A toy's reduction gearbox has two middle stages in a row, and one part should serve both. Each stage takes drive from a ten-tooth pinion 9.5 mm away at 10:28 and passes it on through ten teeth of its own. All teeth are module 0.5, 20°; the driving pinions have a profile shift of +0.35. The faster stage drives 28 teeth 9.5 mm away and the slower one 32 teeth 10.5 mm away, both with a shift of −0.35.

It turns on a fixed 2 mm steel rod between two walls 11.9 mm apart. Measured from one end of the part, the driving pinions cover 4.0 to 7.2 mm in both places, and the driven wheels lie between 0.15 and 3.45 mm. From 6.35 mm on, larger wheels beside the driving pinions reach to 2.17 mm from the rod's axis.

When a child holds a foot, the slower stage sees up to 38 mN·m until a clutch slips. Speeds stay below 700 rpm, with a little grease. We need 120,000 a year.

Wheel and pinion in one acetal moulding need no joint to carry the 38 mN·m, which is 15 N at the pinion's 2.5 mm pitch radius.

The pinion runs from 0.7 to 3.9 mm and the 28-tooth wheel from 3.9 to 5.9, so both meet their mates in either place. A collar at the pinion's end and a long hub behind the wheel fill the width to 11.6 mm. That leaves 0.3 mm of float and a long bearing that keeps the wheel from wobbling.

The pinion has the same +0.35 shift as its driver, against undercut. The wheel has −0.35, which keeps the centre distance at 9.5 mm.

The 2.15 mm bore runs freely on the rod. The mould parts at the wheel's face: pinion on one side, wheel and hub on the other.

The part in FreeCAD (millimetres):

```python
"""Double gear."""

import FreeCAD as App
import Part
from FreeCAD import Vector
from math import acos, cos, degrees, pi, radians, sin, tan

FINE_DRAFT = 0.6
PRESSURE_ANGLE, DEDENDUM, BACKLASH = 20, 1.25, 0.1
MODULE, SHIFT, PINION_TEETH, PINION_TIP_R = 0.5, 0.35, 10, 3.1
WHEEL_TEETH = 28
GEAR_BORE = 2.15
GEAR_HUB_D = 3.9
DOUBLE_COLLAR, DOUBLE_PINION_W, DOUBLE_WHEEL_W, DOUBLE_L = 0.7, 3.9, 2, 11.6


def polar(radius, angle, z):
    return Vector(radius * cos(radians(angle)), radius * sin(radians(angle)), z)


def involute(angle):
    return tan(angle) - angle


def half_tooth(teeth, module, shift, radius):
    """Half the angle that a tooth fills at this radius."""
    alpha, pitch = radians(PRESSURE_ANGLE), teeth * module / 2
    thick = module * (pi / 2 + 2 * shift * tan(alpha)) - BACKLASH / 2
    return thick / (2 * pitch) + involute(alpha) - involute(acos(min(1, pitch * cos(alpha) / radius)))


def spur(teeth, module, shift, z):
    """The outline of a spur gear at height z, with a tooth on +x."""
    pitch = teeth * module / 2
    root, tip = pitch - module * (DEDENDUM - shift), PINION_TIP_R if teeth == PINION_TEETH else pitch + module * (1 + shift)
    low = max(root, pitch * cos(radians(PRESSURE_ANGLE)))
    middle = (low + tip) / 2

    def at(k, side, radius):
        return polar(radius, 360 * k / teeth + side * degrees(half_tooth(teeth, module, shift, radius)), z)

    edges = []
    for k in range(teeth):
        if low > root:
            edges.append(Part.makeLine(at(k, -1, root), at(k, -1, low)))
        edges.append(Part.Arc(at(k, -1, low), at(k, -1, middle), at(k, -1, tip)).toShape())
        edges.append(Part.makeLine(at(k, -1, tip), at(k, 1, tip)))
        edges.append(Part.Arc(at(k, 1, tip), at(k, 1, middle), at(k, 1, low)).toShape())
        if low > root:
            edges.append(Part.makeLine(at(k, 1, low), at(k, 1, root)))
        edges.append(Part.makeLine(at(k, 1, root), at((k + 1) % teeth, -1, root)))
    return Part.Face(Part.Wire(edges))


def pinion(z):
    return spur(PINION_TEETH, MODULE, SHIFT, z)


back = DOUBLE_PINION_W + DOUBLE_WHEEL_W
hub_r = GEAR_HUB_D / 2
hub_l = DOUBLE_L - back

collar = Part.makeCylinder(hub_r, DOUBLE_COLLAR)
small = pinion(DOUBLE_COLLAR).extrude(Vector(0, 0, DOUBLE_PINION_W - DOUBLE_COLLAR))
wheel = spur(WHEEL_TEETH, MODULE, -SHIFT, DOUBLE_PINION_W).extrude(Vector(0, 0, DOUBLE_WHEEL_W))
hub = Part.makeCone(hub_r, hub_r - hub_l * tan(radians(FINE_DRAFT)), hub_l, Vector(0, 0, back))

gear = collar.multiFuse([small, wheel, hub]).removeSplitter()
gear = gear.cut(Part.makeCylinder(GEAR_BORE / 2, DOUBLE_L)).removeSplitter()

result = gear
Part.show(result)
```
